An axle of a toy car is a plain steel rod, 2 mm in diameter, that turns in 2.4 mm holes in two wooden holders. Nothing yet stops it from sliding sideways. Design the part that does, one for each end.

- It sits on the rod, outboard of the holder, and turns with it.
- Zero is the holder's outer face. At the front axle the wheel's hub begins 4 mm outboard; at the rear, 8 mm.
- Leave 0.3 to 0.7 mm of play at the holder, so that the axle turns freely.
- At the front, the hub pushes it into place as the wheel goes on. At the rear, a child slides it with a thumb.
- It must then stay put under the car's weight, 1 N, when the car lies on its side.
- No tools, no glue, no scratched rod.
- 80,000 a year, used indoors.

The part must grip a smooth rod and yet move under a thumb. A soft ring does both, so it is moulded in TPE with a 1.8 mm bore, stretched 0.2 mm by the rod. A hard ring with that interference wouldn't slide under a thumb, and a looser one would slip. The grip needs a test against the 1 N side load.

The length is 3.5 mm. In the front gap of 4 mm that leaves exactly 0.5 mm of play once the hub has pushed it home, with no measuring. At the rear the child sets the same gap by eye.

The outside is 5 mm, which covers the 2.4 mm hole and leaves a rubbing face 1.3 mm wide. Both ends of the bore have 0.3 mm chamfers, so the sleeve can be threaded on either way. The outside has 1° of draft toward the wheel, and a 0.4 mm round on that end.

The part in CadQuery (millimetres):

```python
"""Sleeve. z from the face that is turned to the axle holder."""

import cadquery as cq

BORE_CHAMFER = 0.3
SLEEVE_D = 5
SLEEVE_BORE = 1.8  # soft, so that it grips the rod and still slides under a thumb
SLEEVE_L = 3.5
SLEEVE_EDGE = 0.4
DRAFT = 1

sleeve = (
    cq.Workplane("XY")
    .circle(SLEEVE_D / 2)
    .extrude(SLEEVE_L, taper=DRAFT)
    .faces(">Z")
    .edges()
    .fillet(SLEEVE_EDGE)
    .faces(">Z")
    .workplane()
    .hole(SLEEVE_BORE)
    .faces("<Z")
    .edges(cq.selectors.RadiusNthSelector(0))
    .chamfer(BORE_CHAMFER)
)

result = sleeve
```
